- Base plate of a turning robot column; it joins the column to its drive and bearing. Datum: the turning axis, x to the rear.
- Below: a slewing ring, 644 to 716 mm across its turning part, with 24 M12 threads on a 690 mm circle. Level with it once a 2 mm shim is ground to fit, a reducer flange 182 mm across, with a 100 mm spigot and 12 M12 threads on 150 mm. Its grease leaves at radius 62 mm, 60 degrees from x, to an M10 x 1 plug.
- Above: a welded box, 450 x 252 mm. At x = -245, a brake 103 mm across with four M6 screws on a 90 mm circle, square to the column. An M6 earth screw at (170, -70).
- Fitters must reach a lever's pivot at radius 160 mm and screws at radius 299 mm from above, beside the box. A 3 mm cover closes their way in, with four M5 screws 85 x 136 mm apart. A 7 mm gauge pin passes at (0, 372).
- Load: 11 kN down, 3.7 kN m tilting, 2.9 kN m drive torque.
- 30 a year.

The foot must set column, ring and reducer on one axis after the heat of welding. It is cut from S235 plate and ground to 19.5 mm. Once the column is welded on, two seats are milled 1.5 mm into the underside, the 100 mm bore is finished in the same clamping, and one seat is ground 0.5 mm into the top for the brake. Flatness then doesn't depend on the weld.

Only the 100 mm bore centres the foot, on the reducer's spigot. The ring's 13.5 mm holes leave its M12 screws play, so ring and reducer don't fight. At 2.9 kN m each reducer screw passes 2,900 / 0.075 / 12 = 3.2 kN, which friction carries.

A 70 x 172 mm opening spans radius 144 to 316 mm, so turning the column brings it over the lever and each ring screw. It starts 18 mm outside the box. The 770 mm diameter leaves 9.5 mm of steel outside the gauge pin's hole.

The model, in FreeCAD:

```python
"""Foot. Only the reducer centres it; the outer ring's screws have play, and are tightened last."""

import math
import FreeCAD as App
import Part
from FreeCAD import Vector

CLEAR = {4: 4.5, 5: 5.5, 6: 6.6, 8: 9, 10: 11, 12: 13.5, 16: 17.5, 20: 22}
SEAT_T, WELD_STOCK, SKIM = 19.5, 1.5, 0.5  # ground plate; weldments are stress relieved, then large seats are milled so deep and small ones ground
ZERO_PIN = 7
ZERO_COLUMN_R = 372
GREASE_PLUG = 10
FOOT_D = 770
RING_D = 716
RING_RACE = 644
RING_OUTER_CIRCLE = 690
SEAT_MARGIN = 4
COLUMN_EARTH = (170, -70)
FOOT_HATCH = (70, 172)
FOOT_HATCH_Y = 230
FOOT_HATCH_RIM = (15, 10)
BASE_OUTPUT_D = 182
BASE_SPIGOT = 100
GREASE_OUTLET_R, GREASE_OUTLET_ANGLE = 62, 60  # up through the reducer's flange, the shim and the foot
SCREW_X = -245
BRAKE_SEAT = 105
BOTH = (-1, 1)


def polar(r, angle, x=0, y=0):
    return x + r * math.cos(math.radians(angle)), y + r * math.sin(math.radians(angle))


def circle_of(d, count, start=0, x=0, y=0):
    return [polar(d / 2, start + 360 * k / count, x, y) for k in range(count)]


def corners(dx, dy, x=0, y=0):
    return [(x + i * dx, y + j * dy) for i in BOTH for j in BOTH]


RING_OUTER_BOLTS = circle_of(RING_OUTER_CIRCLE, 24, 7.5)
GREASE_OUTLET = polar(GREASE_OUTLET_R, GREASE_OUTLET_ANGLE)
FOOT_HATCH_BOLTS = corners((FOOT_HATCH[0] + FOOT_HATCH_RIM[0]) / 2, FOOT_HATCH[1] / 2 - 18, 0, FOOT_HATCH_Y)
FOOT_SEATS = [(RING_RACE - SEAT_MARGIN, RING_D + SEAT_MARGIN), (0, BASE_OUTPUT_D + SEAT_MARGIN)]
BASE_OUTPUT_BOLTS = circle_of(150, 12, 15)
STOOL_BOLTS = circle_of(90, 4, 45)


def ring(bore, d, low, high):
    body = Part.makeCylinder(d / 2, high - low, Vector(0, 0, low))
    if bore:
        body = body.cut(Part.makeCylinder(bore / 2, high - low, Vector(0, 0, low)))
    return body


def holes(points, d):
    """Cylinders through the whole plate."""
    return [Part.makeCylinder(d / 2, SEAT_T, Vector(x, y, 0)) for x, y in points]


cutters = holes([(0, 0)], BASE_SPIGOT)
cutters += holes(RING_OUTER_BOLTS + BASE_OUTPUT_BOLTS, CLEAR[12])
cutters += holes([COLUMN_EARTH, *((SCREW_X + x, y) for x, y in STOOL_BOLTS)], 6)
cutters += holes([GREASE_OUTLET], GREASE_PLUG)
cutters += holes([(0, ZERO_COLUMN_R)], ZERO_PIN)
cutters += holes(FOOT_HATCH_BOLTS, 5)

hatch = Part.makeBox(*FOOT_HATCH, SEAT_T, Vector(-FOOT_HATCH[0] / 2, FOOT_HATCH_Y - FOOT_HATCH[1] / 2, 0))
hatch = hatch.makeFillet(20, [e for e in hatch.Edges if e.BoundBox.ZLength > SEAT_T / 2])
cutters.append(hatch)

foot = Part.makeCylinder(FOOT_D / 2, SEAT_T).cut(cutters)
for inner, outer in FOOT_SEATS:
    foot = foot.cut(ring(inner, outer, 0, WELD_STOCK))
foot = foot.cut(Part.makeCylinder(BRAKE_SEAT / 2, SKIM, Vector(SCREW_X, 0, SEAT_T - SKIM)))  # stands the brake square to the column

result = foot
Part.show(result)
```
